- The rotating top of a drone's outrunner motor: it joins magnet ring, shaft and propeller hub, and has to help cool the winding.
- Datum: motor axis, z = 0 at the pod's deck.
- Shaft: 12 mm, 12.04 where it is pressed in, with a 16 mm head whose underside is at z 36. The head takes the lift.
- Upper bearing: top at z 28, inner ring 15.8 mm across.
- Magnet ring: 89 mm outside, 85.6 bore, top at z 31, glued. Its magnets are 82 mm across inside and reach up to z 28. The air gap to the stator is only 0.5 mm.
- Stator carrier: top at z 28. Coils: 26 to 39 mm in radius, up to z 31.
- Hub: sits on top, held by four M3 screws at (±9, ±16).
- 135 N of lift, 5 N·m, 4,200 rpm; pesticide mist.
- 12,000 needed yearly.

The 0.5 mm air gap decides the process. Bore and magnet spigot must run true to each other, so I turn both in one chucking from 6061-T6 bar.

- A 15.6 mm nose rests on the bearing's inner ring alone. The 44 mm boss round it clears the carrier by 1 mm and gives the hub screws 7 mm of thread.
- The web is 4 mm thick, hollowed to clear the coils by 1 mm.
- The top is flat under the shaft's head, so lift presses bell against head and doesn't depend on the press fit.
- Twelve slots, 10 mm wide, are milled in from below up to z 33.5. They leave 2.5 mm of top, falling to 1.5 mm at the sloped edge, and open under the rim, so the spinning bell draws air through the winding and throws it outward.
- Between the slots, 446 mm² of spigot is left for glue. At 5 N·m it carries 5,000/42.8/446 = 0.26 MPa.

Tumbling breaks the cut edges. Anodising resists the mist; bore and threads are masked.

The model, in CadQuery:

```python
"""Bell."""

import cadquery as cq

STATOR_Z = 8
STATOR_H = 20
BELL_D = 89
BELL_TOP = 36
RING_TOP = 31
RING_BORE = 85.6
BELL_NOSE, BELL_BOSS, BELL_ROOM = 15.6, 44, 82
FAN_SLOTS, FAN_W, FAN_R, FAN_TOP = 12, 10, 29, 33.5
SHAFT_D = 12
HUB_SCREWS = [(x, y) for x in (-9, 9) for y in (-16, 16)]
STATOR_TOP = STATOR_Z + STATOR_H


def turned(profile):
    """A revolve of (radius, height) corners about the Z axis."""
    return cq.Workplane("XZ").polyline(profile).close().revolve(360, (0, 0, 0), (0, 1, 0))


BELL_HUB, BELL_WEB = STATOR_TOP + 1, RING_TOP + 1

r, spigot = BELL_D / 2, RING_BORE / 2 - 0.02
bell = turned([(SHAFT_D / 2, STATOR_TOP), (BELL_NOSE / 2, STATOR_TOP), (BELL_NOSE / 2, BELL_HUB), (BELL_BOSS / 2, BELL_HUB), (BELL_BOSS / 2, BELL_WEB),
               (BELL_ROOM / 2, BELL_WEB), (BELL_ROOM / 2, STATOR_TOP), (spigot, STATOR_TOP),
               (spigot, RING_TOP), (r, RING_TOP), (r, BELL_TOP - 1), (r - 4, BELL_TOP), (SHAFT_D / 2 + 0.5, BELL_TOP), (SHAFT_D / 2, BELL_TOP - 0.5)])

# a fan: it draws air up through the winding and throws it out under the rim
fan = (
    cq.Workplane("XY")
    .workplane(offset=STATOR_TOP)
    .polarArray(FAN_R + r / 2, 0, 360, FAN_SLOTS)
    .slot2D(r + FAN_W, FAN_W)
    .extrude(FAN_TOP - STATOR_TOP)
)
screws = cq.Workplane("XY").pushPoints(HUB_SCREWS).circle(3 / 2).extrude(BELL_TOP + 1)

result = bell.cut(fan).cut(screws)
```
